On each end of a toy's 2.2 mm hexagonal drive shaft sits one of these pinions, 200,000 a year in all, turning two 20-tooth gears of module 1 whose centres lie 17.5 mm to either side. It runs between translucent plates 6.6 mm apart, in their 5.1 mm holes, which reach 6 mm from the middle plane. It must pass 37 mN m when a leg is held. The child slides it onto the shaft by hand, and first sets it by eye against a pointer on the plate, straight below the shaft.

A centre distance of 17.5 mm with 20 teeth leaves 15 for the pinion. The teeth are 6.2 mm wide, 0.2 mm clear of each plate. The full torque on one tooth is 37/7.5 = 4.9 N. The pinion and the gears that it turns are all drafted from the middle plane, so their teeth touch there first. Even if only 2 mm of the width carries the load, that is 4.9/(2 × 1 × 0.29) = 8.4 MPa, so ABS is strong enough at this slow speed.

It is injection moulded and parted on its middle plane, with 1° of draft on the teeth both ways. Both faces are cored down to a 1.5 mm web, which keeps the walls even and the teeth true.

Hubs on both sides reach 6 mm from the middle and run in the plates' holes, so the plates hold the pinion before the shaft is there. The hexagonal bore is 2.25 mm, free enough to slide on by hand, with a countersunk mouth at each end to find the shaft. A dot at a tooth's root, on each face, is set to the pointer.

CAD program (build123d, mm):

```python
"""Frame pinion."""

import math
from build123d import *

BOSS_DRAFT = 1
WALL = 1.5
PLAY = 0.2  # between the teeth and each plate
PLATE_IN = 3.3
PLATE_OUT = PLATE_IN + WALL
PLATE_RIM = 1.2
FRAME_MODULE = 1
FRAME_BACKLASH = 0.2
PINION_TEETH = 15
GEAR_W = 2 * PLATE_IN - 2 * PLAY
PINION_HUB_D = 4.8
PINION_RIM_BORE = 10
SHAFT_AF = 2.2
HEX_PLAY = 0.05  # the frame pinions slide onto the shaft by hand
TIMING_DOT = (1, 0.3)  # diameter, depth
PINION_DOT_R = 6.5


def pin(d, z0, z1, lead=0.0):
    """A straight pin or hole from z0 to z1, with a lead-in chamfer at z1."""
    with BuildPart() as body:
        with Locations((0, 0, (z0 + z1) / 2)):
            Cylinder(d / 2, abs(z1 - z0))
        if lead:
            chamfer(body.edges().group_by(Axis.Z)[-1 if z1 > z0 else 0], lead)
    return body.part


def boss(d, z0, z1, draft=BOSS_DRAFT):
    """A boss of diameter d at z0 that narrows toward z1 by the draft."""
    height = abs(z1 - z0)
    return Solid.make_cone(d / 2, d / 2 - height * math.tan(math.radians(draft)), height, Plane((0, 0, z0), z_dir=(0, 0, z1 - z0)))


def seat(d, z0, z1, lead=0.25):
    """A straight hole from its mouth at z0 to z1, with a lead-in chamfer."""
    mouth = Solid.make_cone(d / 2 + lead, d / 2, lead, Plane((0, 0, z0), z_dir=(0, 0, z1 - z0)))
    return pin(d, z0, z1) + mouth


def involute(angle):
    return math.tan(angle) - angle


def half_tooth(module, teeth, shift, thinning, r):
    """Half the angle that a 20 degree involute tooth takes up at radius r."""
    pressure = math.radians(20)
    base = module * teeth / 2 * math.cos(pressure)
    thickness = module * (math.pi / 2 + 2 * shift * math.tan(pressure)) - thinning
    return thickness / (module * teeth) + involute(pressure) - involute(math.acos(min(base / r, 1)))


def spur(module, teeth, backlash, shift=0.0, tip=None, inset=0.0):
    """The outline of a spur gear with a tooth on +x; inset moves it in all round."""
    pitch = module * teeth / 2
    tip = (tip or pitch + module) - inset
    root = pitch + module * (shift - 1.25) - inset
    start = max(root, pitch * math.cos(math.radians(20)))
    flank = [(r, half_tooth(module, teeth, shift, backlash / 2 + 2.2 * inset, r)) for r in (start, 0.6 * start + 0.4 * tip, tip)]
    with BuildSketch() as gear:
        with BuildLine():
            for k in range(teeth):
                at = lambda r, angle: (r * math.cos(angle + k * math.tau / teeth), r * math.sin(angle + k * math.tau / teeth))
                foot = flank[0][1]
                for side in (-1, 1):
                    ThreePointArc(*[at(r, side * angle) for r, angle in flank])
                    if start > root:
                        Line(at(root, side * foot), at(start, side * foot))
                Line(at(tip, -flank[2][1]), at(tip, flank[2][1]))
                Line(at(root, foot), at(root, math.tau / teeth - foot))
        make_face()
    return gear.sketch


def frame_teeth(teeth):
    """The blank of a frame gear, drafted both ways from its middle plane."""
    inset = GEAR_W / 2 * math.tan(math.radians(BOSS_DRAFT))
    with BuildPart() as blank:
        with BuildSketch():
            add(spur(FRAME_MODULE, teeth, FRAME_BACKLASH))
        with BuildSketch(Plane.XY.offset(GEAR_W / 2)):
            add(spur(FRAME_MODULE, teeth, FRAME_BACKLASH, inset=inset))
        loft(ruled=True)
        mirror(about=Plane.XY)
    return blank.part


def hexagon(across_flats):
    with BuildSketch() as section:
        RegularPolygon(across_flats / 2, 6, major_radius=False)
    return section.sketch


hub_end = PLATE_OUT + PLATE_RIM
with BuildPart() as pinion:
    add(frame_teeth(PINION_TEETH))
    for side in (-1, 1):
        add(boss(PINION_RIM_BORE, side * GEAR_W / 2, side * WALL / 2), mode=Mode.SUBTRACT)  # cored to an even wall
        add(boss(PINION_HUB_D + 0.15, 0, side * hub_end))
        with Locations((PINION_DOT_R, 0)):
            add(pin(TIMING_DOT[0], side * GEAR_W / 2, side * (GEAR_W / 2 - TIMING_DOT[1])), mode=Mode.SUBTRACT)
    for side in (-1, 1):
        add(seat(SHAFT_AF - 0.2, side * hub_end, 0, lead=0.5), mode=Mode.SUBTRACT)
    extrude(hexagon(SHAFT_AF + HEX_PLAY), hub_end, both=True, mode=Mode.SUBTRACT)

result = pinion.part
```
